- What it does: holds the head of an M4 screw that pulls a motor's slide plate and so tensions a belt.
- Where it sits: on a machined ledge (datum) in a recess 67 mm wide. An opening 48 mm wide runs through the middle of the ledge, under the block, so only the block's ends bear, on 9 mm each. Two M4 threads in the ledge, 57 mm apart across the belt's direction, on the block's centreline.
- Screw: M4 × 35, parallel to the ledge and 5 mm above it, midway between the two threads. The plate's threaded edge lies 21 mm from the block's centreline and moves 2 mm each way.
- Pull: about 120 N, steady.
- The screw is turned from the side away from the plate, after the block is fixed.
- Indoors, under a cover. 200 a year.

The block is a small bridge: a foot 12 × 66 mm and 5 mm thick, with a raised middle 16 mm wide and 10 mm high. The middle puts 2.75 mm of metal over and under the 4.5 mm screw hole. The low ends keep the fixing screws short.

The hole is plain, not tapped. The head bears on the back face and the thread is in the plate, so turning the screw draws the plate.

The 12 mm thickness suits the screw: 35 − 12 − 15 mm of gap leaves 8 mm in the plate's thread at mid-travel, and at least 6 mm at the far end.

With 120 N on two M4 screws, strength doesn't decide the material. Aluminium 6061-T6 mills quickly from flat bar.

The model, in CadQuery:

```python
"""Tension block."""

import cadquery as cq

CLEARANCE = {2: 2.4, 3: 3.4, 4: 4.5, 5: 5.5, 6: 6.6, 8: 9, 10: 11, 16: 18}

LEDGE_SCREWS = 57
SLIDE_SIZE = (62, 66, 5)
SLIDE_LUG = (20, 16, 10)
TENSION_WIDTH = 12

tension = (
    cq.Workplane("XY")
    .box(TENSION_WIDTH, SLIDE_SIZE[1], SLIDE_SIZE[2], centered=(True, True, False))
    .union(
        cq.Workplane("XY").box(TENSION_WIDTH, SLIDE_LUG[1], SLIDE_LUG[2], centered=(True, True, False))
    )
    .faces("<Z")
    .workplane(origin=(0, 0, 0))
    .pushPoints([(0, -LEDGE_SCREWS / 2), (0, LEDGE_SCREWS / 2)])
    .hole(CLEARANCE[4])
    .faces(">X")
    .workplane(origin=(0, 0, SLIDE_LUG[2] / 2))
    .hole(CLEARANCE[4])
)

result = tension
```
